In a tool cabinet, one of these stands at each end of the drawer space and holds seven ball slides; that makes 4,000 a year. Heights count from the body's underside: it stands on a floor at 52 mm and ends under a top at 756.8 mm, between a front post and a back panel 456.4 mm apart, with 23 mm of room behind its slide face. Each slide has two hooks, 288 mm apart and centred in the depth, that are 12 mm high, need 24 mm of length and bear on a neck about 3.5 mm long; the slides' centres lie at 169, 240, 311, 382, 453, 524 and 667 mm. The worst load is 182 N a side from the open top drawer, half of 300 N of contents and about 65 N of drawer, centred some 406 mm in front of the wall's middle.

An open drawer levers on its slide. The front hook takes 182 x (406 + 144) / 288 = 348 N. On a neck 3.5 mm long in 1.2 mm sheet that is about 83 MPa of bearing, so 1.2 mm DC01 is enough.

The wall is a plain channel. Its 16 mm flanges point away from the drawers, stiffen the long edges and lap post and back for welding. The slots are 24.6 x 12.6 mm, which gives the hooks 0.6 mm of play for cutting and coating.

All fourteen slots are alike and sit symmetrically about the middle of the depth, so one piece serves both ends of the cabinet. Repeated slots suit a turret punch. The wall is then folded, and powder coated with the body.

CAD program (FreeCAD, mm):

```python
"""Inner wall."""

import FreeCAD as App
import Part
from FreeCAD import Vector

T = 1.2  # body
FLANGE = 16  # laps post and back for MIG welding
PLAY = 0.6  # between cut, folded and coated pieces
HEIGHT = 758
DEPTH = 460
SILL = 52
FRONT, BACK = -DEPTH / 2, DEPTH / 2 - 2 * T  # outer face of the frame, inner face of the back
WALL_L = BACK - FRONT - T
PITCH = 71
TOP_ROW = 702
DEEP_ROW = 204
SHALLOW_ROWS = [DEEP_ROW + k * PITCH for k in range(5, 0, -1)]
BANK_ROWS = [*SHALLOW_ROWS, DEEP_ROW]
ROWS = [TOP_ROW, *BANK_ROWS]
SLIDE_Z = -35
HOOK_PITCH = 288
HOOK_SEAT = 24
HOOK_H = 12
SLOT_L, SLOT_H = HOOK_SEAT + PLAY, HOOK_H + PLAY


def rounded_box(width, y0, y1, start, end, radius):
    """Box centred on X, with its two upright edges at y0 rounded."""
    box = Part.makeBox(width, y1 - y0, end - start, Vector(-width / 2, y0, start))
    edges = [
        e
        for e in box.Edges
        if all(abs(v.Y - y0) < 1e-6 for v in e.Vertexes)
        and abs(e.Vertexes[0].X - e.Vertexes[-1].X) < 1e-6
    ]
    return box.makeFillet(radius, edges)


def channel(width, legs, start, end, t=T):
    """Folded channel whose back lies on the XZ plane, running from start to end along Z."""
    outside = rounded_box(width, 0, legs, start, end, 2 * t)
    inside = rounded_box(width - 2 * t, t, legs, start, end, t)
    return outside.cut(inside)


top = HEIGHT - T

slots = [
    Part.makeBox(SLOT_L, T, SLOT_H, Vector(x - SLOT_L / 2, 0, row + SLIDE_Z - SLOT_H / 2))
    for row in ROWS
    for x in (-HOOK_PITCH / 2, HOOK_PITCH / 2)
]

wall = channel(WALL_L, FLANGE, SILL, top).cut(Part.makeCompound(slots))

result = wall
Part.show(result)
```
